The yoke is the head of a laboratory clamp: it carries two swinging jaws and joins them to a stem. Datum: the jaws' pivot axis, crossed at a right angle by the stem's axis.

- Jaws: 12.2 mm wide over their nested lugs, whose backs have a radius of 7.7 mm about the pivot. Each must open 22°.
- Pivot: a 4 mm rivet.
- Two M6 jaw screws, one on each side of the stem's axis. Each passes 13.3 mm from the pivot and leans back 15° from square to the stem. Its knob comes as near as 23.4 mm to the foot of that perpendicular. Thrust: 1,110 N outward on each.
- Stem: 8 mm steel with a knurl and a groove, held for 17 mm from a face 28 mm behind the pivot, for good.
- Water, ethanol, 0 to 100 °C.
- 20,000 a year.

The two screws push the side walls apart with 1,110 N each. Two flat cheeks tie these walls together and also carry the rivet, so the yoke is a box open only toward the jaws. Zinc die casting forms it in one shot round the stem, whose knurl and groove lock into a 12 mm collar. Zinc relaxes when warm, and 100 °C is its limit here, so the screws then want retightening.

The yoke is 16 mm wide. Its pocket is 12.4 mm wide at the floor, just over the lugs, and widens 1° a side so that the slide draws out. That leaves cheeks of about 1.7 mm at the pivot. The pocket floor lies 8 mm behind the pivot, 0.3 mm clear of the lugs.

The sloping walls are 2 mm thick and stop the jaws at about 25°. Alone they would give the screws two threads, so each has an 11.5 mm boss that brings the thread to about 10 mm. The bosses end at 22.5 mm, clear of the knobs. The pivot holes are 4.1 mm.

The part in build123d (millimetres):

```python
"""Yoke."""

from math import atan2, cos, degrees, radians, sin, tan
from build123d import *

THREAD, PITCH = 6, 1
TAP_DRILL, DRILL_POINT, COUNTERSINK = THREAD - PITCH, 118, 7
DRAFT, EDGE, SMALL_EDGE = 2, 0.8, 0.5
STEM_D, STEM_FREE, STEM_CHAMFER = 8, 27, 0.6
STEM_THREAD, STEM_CAST_IN = 29, 17
STEM_GROOVE, STEM_GROOVE_D = (STEM_FREE + 11, STEM_FREE + 13), 7.2
YOKE_APEX, YOKE_CORNER, YOKE_MOUTH = -19.5, (15.7, 21), 19
YOKE_WIDTH, YOKE_WALL = 16, 2
YOKE_SLOPE = degrees(atan2(YOKE_CORNER[1], YOKE_CORNER[0] - YOKE_APEX))
POCKET_WIDTH, POCKET_DRAFT, POCKET_CORNER = 12.4, 1, 0.4
POCKET_SIDE = -YOKE_APEX * sin(radians(YOKE_SLOPE)) - YOKE_WALL
COLLAR_D, COLLAR_END = 12, -28
DIMPLE_X, DIMPLE_R, DIMPLE_DEPTH = -23, 3, 0.6
SCREW_LEAN, SCREW_LEVER = 15, 13.3
BOSS_D, BOSS_TOP, BOSS_LENGTH, BOSS_BLEND = 11.5, 22.5, 12, 0.6
PIVOT_HOLE = 4.1
SHOULDER_X = COLLAR_END - STEM_FREE


def polar(length, angle, origin=(0, 0)):
    return origin[0] + length * cos(radians(angle)), origin[1] + length * sin(radians(angle))


def slope(angle):
    return tan(radians(angle))


def across_x(x, way=1):
    """A plane square to the stem's axis, facing the jaws (1) or the stem's free end (-1)."""
    return Plane((x, 0, 0), x_dir=(0, 1, 0), z_dir=(way, 0, 0))


def screw_plane(side, height):
    """A plane square to the upper (1) or lower (-1) jaw screw, at a height along it."""
    x, z = polar(height, 90 + SCREW_LEAN, polar(SCREW_LEVER, SCREW_LEAN))
    dx, dz = polar(1, 90 + SCREW_LEAN)
    return Plane((x, 0, side * z), x_dir=(0, 1, 0), z_dir=(dx, 0, side * dz))


def round_boss(face, diameter, length, crown=0):
    """A boss that ends on the plane with a rounded edge; the crown is the draft of its end."""
    r = diameter / 2
    with BuildPart(mode=Mode.PRIVATE) as boss:
        with BuildSketch(Plane.XZ) as section:
            Polygon((0, 0), (0, -length), (r, -length), (r, -r * slope(crown)), align=None)
            fillet(section.vertices().group_by(Axis.X)[-1].sort_by(Axis.Y)[-1], EDGE)
        revolve(axis=Axis.Z)
    return face.location * boss.part


def tapped_hole(face, tapped, drilled=None, countersink=COUNTERSINK):
    """A countersunk M6 hole into the plane; blind if it has a drilled depth."""
    r, core, mouth = THREAD / 2, TAP_DRILL / 2, countersink / 2
    floor = [(core, -tapped), (core, -drilled), (0, -drilled - core / slope(DRILL_POINT / 2))] if drilled else [(0, -tapped)]
    with BuildPart(mode=Mode.PRIVATE) as hole:
        with BuildSketch(Plane.XZ):
            Polygon((0, 0), (mouth, 0), (r, r - mouth), (r, -tapped), *floor, align=None)
        revolve(axis=Axis.Z)
    return face.location * hole.part


STEM_PLACE = across_x(SHOULDER_X).location


def make_stem():
    r, core, end = STEM_D / 2, THREAD / 2, STEM_FREE + STEM_CAST_IN
    with BuildPart() as stem:
        with BuildSketch(Plane.XZ):
            Polygon((0, -STEM_THREAD), (core - STEM_CHAMFER, -STEM_THREAD), (core, STEM_CHAMFER - STEM_THREAD), (core, 0),
                    (r, r - core), (r, end - STEM_CHAMFER), (r - STEM_CHAMFER, end), (0, end), align=None)
            with Locations((STEM_GROOVE_D / 2, STEM_GROOVE[0])):
                Rectangle(r, STEM_GROOVE[1] - STEM_GROOVE[0], align=Align.MIN, mode=Mode.SUBTRACT)
        revolve(axis=Axis.Z)
    return stem.part


def yoke_pocket(end):
    """The room for the jaws, from its floor out to x = end."""
    with BuildPart(mode=Mode.PRIVATE) as pocket:
        for x in (-POCKET_SIDE, end):
            with BuildSketch(across_x(x)):
                height = POCKET_SIDE / cos(radians(YOKE_SLOPE)) + x * slope(YOKE_SLOPE)
                RectangleRounded(POCKET_WIDTH + 2 * (x + POCKET_SIDE) * slope(POCKET_DRAFT), 2 * height, SMALL_EDGE)
        loft(ruled=True)
        fillet(pocket.edges().group_by(Axis.X)[0], POCKET_CORNER)
    return pocket.part


def yoke_casting():
    top, bottom = YOKE_CORNER, (YOKE_CORNER[0], -YOKE_CORNER[1])
    with BuildPart() as yoke:
        with BuildSketch(Plane.XZ):
            with BuildLine():
                Polyline(top, (YOKE_APEX, 0), bottom)
                ThreePointArc(bottom, (YOKE_MOUTH, 0), top)
            make_face()
        extrude(amount=YOKE_WIDTH / 2, taper=DRAFT)
        fillet(yoke.edges().group_by(Axis.Y)[0].filter_by(lambda e: abs(e.center().Z) > 1), EDGE)
        # Collar and screw bosses, blended into the sloping walls
        collar = round_boss(across_x(COLLAR_END, -1), COLLAR_D, -COLLAR_END, crown=DRAFT)
        for boss in (collar, *(round_boss(screw_plane(side, BOSS_TOP), BOSS_D, BOSS_LENGTH) for side in (1, -1))):
            add(split(boss, Plane.XZ, mode=Mode.PRIVATE))
            fillet(yoke.edges(Select.NEW).filter_by(lambda e: e.center().Y < -1), BOSS_BLEND)
        mirror(about=Plane.XZ)
        add(yoke_pocket(YOKE_MOUTH + 1), mode=Mode.SUBTRACT)
        # Dimple in the collar
        with Locations((DIMPLE_X, DIMPLE_DEPTH - DIMPLE_R - COLLAR_D / 2, 0)):
            Sphere(DIMPLE_R, mode=Mode.SUBTRACT)
    return yoke.part


with BuildPart() as yoke:
    add(yoke_casting())
    add(STEM_PLACE * make_stem(), mode=Mode.SUBTRACT)
    add([tapped_hole(screw_plane(side, BOSS_TOP), BOSS_LENGTH + 1) for side in (1, -1)], mode=Mode.SUBTRACT)
    with Locations(Plane.XZ):
        Hole(PIVOT_HOLE / 2)

result = yoke.part
```
